This is the front half of a drone's camera ball, 200 a year, out in light rain. From the ball's centre, with x across, y up and z forward, the yoke leaves a sphere of 41 mm radius, and its bosses stand outward from x = ±36.5, with a tilt motor and a bearing housing, both 28 mm across, running in from them. The rear half meets it at z = 0 with a lip 39.25 mm in radius and 1.8 high. Lenses end at z = 19.5 behind four round windows, 1.5 mm thick: 17 mm at (-6.5, 15), 20 mm at (-9, -15) for a wide thermal view, 11 mm at (14.5, 15) and 13 mm at (14.5, -13). Three posts with 3 mm M2 studs carry it from behind at z = 20, at (-22, 14), (7, 25.5) and (8, -25). A small motor tilts the ball, so keep it light.

The ball must run 1 mm inside the yoke, so its roundness counts. I turn the shell from 6061-T6, then mill the face, the sides and the last of the hollow.

- Sphere: 40 mm radius with a 1.4 mm wall, cut flat at x = ±36, 0.5 mm clear of the bosses. Openings of 29 mm leave 0.5 mm round the motor and the bearing housing. With a hollow that is round all the way, the flats would leave only 0.2 mm at the rim of each opening, which would tear in milling or bend in the hand. So the hollow forward of the joint's recess ends in flats of its own at x = ±34.6, which keep 1.4 mm there and add 0.4 g. The lathe can then open it only to 34.6 mm radius beside them, and a ball-nosed cutter takes the rest, up to 4 mm.
- Face: flat at z = 26.5 and 60 mm across. Its floor at z = 20 takes the posts. At 6.5 mm it is thick enough for blind M2 threads that do not break through.
- Windows: each is bonded on a 1 mm ledge at z = 22, so the glass lies 3 mm behind the face, out of reach of knocks. The edges are bevelled. The thermal one has steps of 22 and 24 mm instead, which open its view.
- Weight: three pockets from behind leave a 2 mm skin and save about 7 g.
- Joint: a recess of 39.3 mm radius, 2 mm deep, laps over the rear half's lip and sheds rain. At the outer flats its wall would run out to a feather edge, so it stops at y = ±17.5, where it is still 0.7 mm thick. From there to the opening the lip stands bare, with 0.2 mm open in front of it, less than the 0.5 mm round the motor.

CAD program (CadQuery, mm):

```python
"""Front shell. The ball's pieces have x across, y up and z along the line of sight."""

from math import sqrt
import cadquery as cq

PITCH = {2: 0.4, 2.5: 0.45, 3: 0.5}
BALL_R, BALL_WALL, BALL_FACE, BALL_SIDE, BALL_HOLE_D = 40, 1.4, 26.5, 36, 29
BALL_FRONT_FLOOR = 20
LAP_R = 39.3
LAP_H = 2
SIDE_PAD_D, LAP_GAP_W = 34.5, 35  # the pads end within the wall; the gap takes in the whole width of the outer flats
WINDOWS = {"daylight": (-6.5, 15, 17), "thermal": (-9, -15, 20), "laser": (14.5, 15, 11), "receiver": (14.5, -13, 13)}  # across, up, diameter
GLASS_Z = 22
HOOD_STEPS = ((24, 1), (22, 2))
BEZEL = 1
FACE_POCKETS, FACE_SKIN = ((6.5, 1.5, 17), (-20.5, 3, 16), (22.5, -0.5, 13)), 2
FRONT_POSTS = ((-22, 14), (7, 25.5), (8, -25))
TAP_D, TAP_DEPTH = 2, 3.7


def on_sphere(radius, z):
    """A point of a sphere's section at a height."""
    return sqrt(radius**2 - z**2), z


inner_r = BALL_R - BALL_WALL
shell = (
    cq.Workplane("XZ")
    .moveTo(0, BALL_FACE)
    .lineTo(*on_sphere(BALL_R, BALL_FACE))
    .threePointArc(on_sphere(BALL_R, BALL_FACE / 2), (BALL_R, 0))
    .lineTo(LAP_R, 0)
    .lineTo(LAP_R, LAP_H)
    .lineTo(*on_sphere(inner_r, LAP_H))
    .threePointArc(on_sphere(inner_r, (LAP_H + BALL_FRONT_FLOOR) / 2), on_sphere(inner_r, BALL_FRONT_FLOOR))
    .lineTo(0, BALL_FRONT_FLOOR)
    .close()
    .revolve(360, (0, 0, 0), (0, 1, 0))
)

for s in (1, -1):  # pads that give the hollow its own flats, and keep the wall's thickness round the openings
    pad = cq.Workplane("YZ", origin=(s * (BALL_SIDE - BALL_WALL), 0, 0)).circle(SIDE_PAD_D / 2).extrude(s * 2 * BALL_WALL)
    shell = shell.union(pad)

# Flats and holes round the tilt axis
shell = shell.intersect(cq.Workplane("XY").box(2 * BALL_SIDE, 3 * BALL_R, 3 * BALL_R))
for s in (1, -1):
    shell = shell.cut(cq.Workplane("YZ", origin=(s * BALL_SIDE, 0, 0)).circle(BALL_HOLE_D / 2).extrude(-s * 3))

# clears the pads from the rear half's lip, and ends the recess's wall before it thins
shell = shell.cut(cq.Workplane("XY", origin=(0, 0, LAP_H - BALL_R / 2)).box(3 * BALL_R, LAP_GAP_W, BALL_R))

# Windows: a seat for each glass, a smaller hole behind it, and a bezel or a stepped hood in front
for name, (x, y, d) in WINDOWS.items():
    face = shell.faces(">Z").workplane(origin=(0, 0, 0)).moveTo(x, y)
    if name == "thermal":
        shell = face.hole(d, BALL_FACE - GLASS_Z)
        for hood_d, depth in HOOD_STEPS:
            shell = shell.faces(">Z").workplane(origin=(0, 0, 0)).moveTo(x, y).hole(hood_d, depth)
    else:
        shell = face.cskHole(d, d + 2 * BEZEL, 90, depth=BALL_FACE - GLASS_Z)
    shell = shell.faces(">Z").workplane(origin=(0, 0, 0)).moveTo(x, y).hole(d - 2, BALL_FACE - GLASS_Z + 3)

floor = cq.Workplane("XY", origin=(0, 0, BALL_FRONT_FLOOR))
for x, y, d in FACE_POCKETS:
    shell = shell.cut(floor.moveTo(x, y).circle(d / 2).extrude(BALL_FACE - FACE_SKIN - BALL_FRONT_FLOOR))

# Threads are plain at the major diameter; under a blind one the tap drill runs on three pitches.
pitch = PITCH[TAP_D]
for d, depth in ((TAP_D, TAP_DEPTH), (TAP_D - pitch, TAP_DEPTH + 3 * pitch)):
    shell = shell.cut(floor.pushPoints(FRONT_POSTS).circle(d / 2).extrude(depth))

result = shell
```
